Close the outer end of a drone's arm and give its navigation lamp a seat. The arm is a carbon tube, 36 mm outside and 32 mm inside.

Take the tube's end face as datum, with outward positive. A motor clamp surrounds the tube up to -15 mm, and its lug reaches 31 mm below the tube's axis. A flat plate lies 21 mm above the axis and ends at -4 mm. The lamp has a round body 19.7 mm across and 10 mm long under a 26 mm flange; it goes in from outside, and its 2 mm lead comes through the tube.

When the arm is folded, its end gets knocked about in transport. The cap should take those knocks from below before the clamp's lug does. It lives in chemical mist and is hosed down. We need 2,000 a year.

Knocks and mist suggest a tough plastic, and the quantity pays for a mould: glass-filled nylon, glued on.

The cap reaches 14.5 mm back over the tube, which gives the glue some length and stops 0.5 mm short of the clamp. It is 41 mm across, so it passes under the plate above with 0.5 mm to spare. The bore tapers from 36.6 mm at its mouth to 36.06 mm at the tube's end: easy to start, and centred when home.

Outside the tube's end the cap goes on for 13 mm and closes with a 2.5 mm wall. A 20 mm hole there takes the lamp's body, and its flange covers the edge.

A tab 14 mm wide runs down to 37 mm below the axis, 6 mm lower than the clamp's lug, so it meets the knock first. It is hollowed from behind to 2.2 mm walls, which avoids a sink mark and comes straight out of the mould. Five shallow flutes run along the cap's outer end.

The part in build123d (millimetres):

```python
"""End cap. Closes the tube and carries the navigation lamp; its tab takes the knocks when the arm is folded.
x runs outward along the tube's axis, with the tube's end face at x = 46; z points up."""

from math import cos, radians, sin, tan
from build123d import *

HINGE_R = 318
SLEEVE_STOP = 44
TUBE_D = 36
TUBE_L = 550
MOTOR_R = 866
END_CAP_X, END_CAP_D, END_TAB_X, END_TAB, LAMP_D = (31.5, 59), 41, (40, 54), (14, -37), 20
FLUTE_ANGLES, FLUTE_D, FLUTE_DEPTH, FLUTE_FROM = (-10, 40, 90, 140, 190), 14, 1, 44


def outline(corners):
    """A flat face through corners (x, y) or (x, y, radius)."""
    turning = sum(a[0] * b[1] - a[1] * b[0] for a, b in zip(corners, [*corners[1:], corners[0]]))
    with BuildSketch() as sketch:
        Polygon(*[c[:2] for c in corners[::1 if turning > 0 else -1]], align=None)
        for x, y, radius in (c for c in corners if len(c) == 3):
            fillet(sketch.vertices().sort_by_distance((x, y, 0))[0], radius)
    return sketch.face()


def oblong(x0, x1, y0, y1, radius=None):
    return outline([(x, y, radius) if radius else (x, y) for x, y in ((x0, y0), (x1, y0), (x1, y1), (x0, y1))])


def turn(profile, plane=Plane.XY, mode=Mode.ADD):
    """Revolves corners (radius, height) about the plane's normal."""
    revolve(plane.location * Plane.XZ.location * outline(profile), Axis(plane.origin, plane.z_dir), mode=mode)


def peg(d, z0, z1, plane=Plane.XY, draft=0, mode=Mode.ADD):
    """A cylinder, d across at z0, that narrows toward z1 by the draft."""
    turn([(0, z0), (d / 2, z0), (d / 2 - abs(z1 - z0) * tan(radians(draft)), z1), (0, z1)], plane, mode)


def prism(face, z0, z1, plane=Plane.XY, draft=0, mode=Mode.ADD):
    """Extrudes a flat face from z0 to z1, narrowing by the draft."""
    extrude(plane.offset(z0) * face, z1 - z0, taper=draft, mode=mode)


def pierce(points, d, plane=Plane.XY):
    """Holes right through, along the plane's normal."""
    with BuildSketch(plane) as holes:
        with Locations(*points):
            Circle(d / 2)
    extrude(holes.sketch, 1000, both=True, mode=Mode.SUBTRACT)


def polar(radius, angle):
    return radius * cos(radians(angle)), radius * sin(radians(angle))


ALONG_X = Plane.YZ
TUBE_FROM = HINGE_R + SLEEVE_STOP - MOTOR_R


def end_cap_body():
    with BuildPart() as p:
        (start, end), r = END_CAP_X, END_CAP_D / 2
        turn([(0, start), (r - 0.15, start), (r, END_TAB_X[0]), (r - 0.4, end, 3), (0, end)], ALONG_X)
        prism(oblong(-END_TAB[0] / 2, END_TAB[0] / 2, END_TAB[1], 0, 4), *END_TAB_X, ALONG_X, draft=1)
        for angle in FLUTE_ANGLES:
            peg(FLUTE_D, FLUTE_FROM, end, ALONG_X.shift_origin((0, *polar(r - FLUTE_DEPTH + FLUTE_D / 2, angle))), draft=-1, mode=Mode.SUBTRACT)
    return p.part


(start, end), seat = END_CAP_X, TUBE_FROM + TUBE_L
with BuildPart() as p:
    add(end_cap_body())
    turn([(0, start), (TUBE_D / 2 + 0.3, start), (TUBE_D / 2 + 0.03, seat), (TUBE_D / 2 - 1, seat), (TUBE_D / 2 - 1.2, end - 2.5), (0, end - 2.5)], ALONG_X, Mode.SUBTRACT)
    prism(oblong(2.2 - END_TAB[0] / 2, END_TAB[0] / 2 - 2.2, END_TAB[1] + 2.2, -END_CAP_D / 2 - 0.5, 1.8), END_TAB_X[0], END_TAB_X[1] - 2.2, ALONG_X, draft=1, mode=Mode.SUBTRACT)
    pierce([(0, 0)], LAMP_D, ALONG_X)

result = p.part
```
